- Where a console's hollow frame is bolted to its plinth, this spacer keeps the bolt from crushing the rail.
- Rail: stainless tube 25 wide, 40 high, wall 2, outer corner radius 3. Its top and bottom are therefore flat over 19 mm.
- The spacer stands upright in the middle of that width, welded in holes cut to suit it. Each weld needs a 1 mm chamfer round the hole and is ground flush.
- An M10 bolt passes through. Its 20 mm washer lies on top; the plinth's flat sheet lies below.
- Six bolts hold a cabinet of up to 250 kg, also when it is tilted by 10° while rolling.
- 360 a year.

This is a piece of 304 tube, 14 mm outside and 11 inside, sawn to 40 mm and deburred by tumbling. The rail is stainless too, so the weld joins like metals and needs no paint.

**Length.** At 40 mm it is as long as the rail is high. Washer and plinth then bear on its ends, and the rail's thin walls are not bent.

**Bore.** 11 mm gives the M10 bolt 1 mm of play.

**Outside.** With 0.25 mm of play and the weld chamfers, the hole opens to 16.25 mm, which still fits on the rail's 19 mm flat.

**Strength.** The ring's area is 59 mm², so it yields at 59 × 205 = 12 kN, and the bolt's pull must stay below that. Far less is needed: at 10° the cabinet pulls sideways with 250 × 9.81 × sin 10° = 426 N. At a friction of 0.2, each bolt must clamp with 426 / (6 × 0.2) = 355 N.

**Tightening.** The sleeve does not stand the usual torque of an M10 bolt: at 50 N m, one of class 8.8 pulls with about 50 / (0.2 × 0.010) = 25 kN, twice what crushes the ring. The bolts are therefore tightened to 10 N m, which gives about 10 / (0.2 × 0.010) = 5 kN: less than half of what crushes the ring, and far more than the 355 N needed. This torque goes on the assembly drawing, and the program below has a note of it.

CAD program (CadQuery, mm):

```python
"""Bolt sleeve."""

import cadquery as cq

TAPPING_D = 2.9
CLEARANCE = {2.5: 2.9, TAPPING_D: 3.4, 3: 3.4, 4: 4.5, 5: 5.5, 6: 6.6, 8: 9, 10: 11, 16: 17.5}
TUBE_H = 40
BOLT_SLEEVE_D = 14

bore = CLEARANCE[10]
outside = BOLT_SLEEVE_D
high = TUBE_H

# Tighten the M10 bolt to 10 N m: the usual 50 N m would crush this ring
ring = cq.Workplane("XY").circle(outside / 2).circle(bore / 2).extrude(high)

result = ring
```
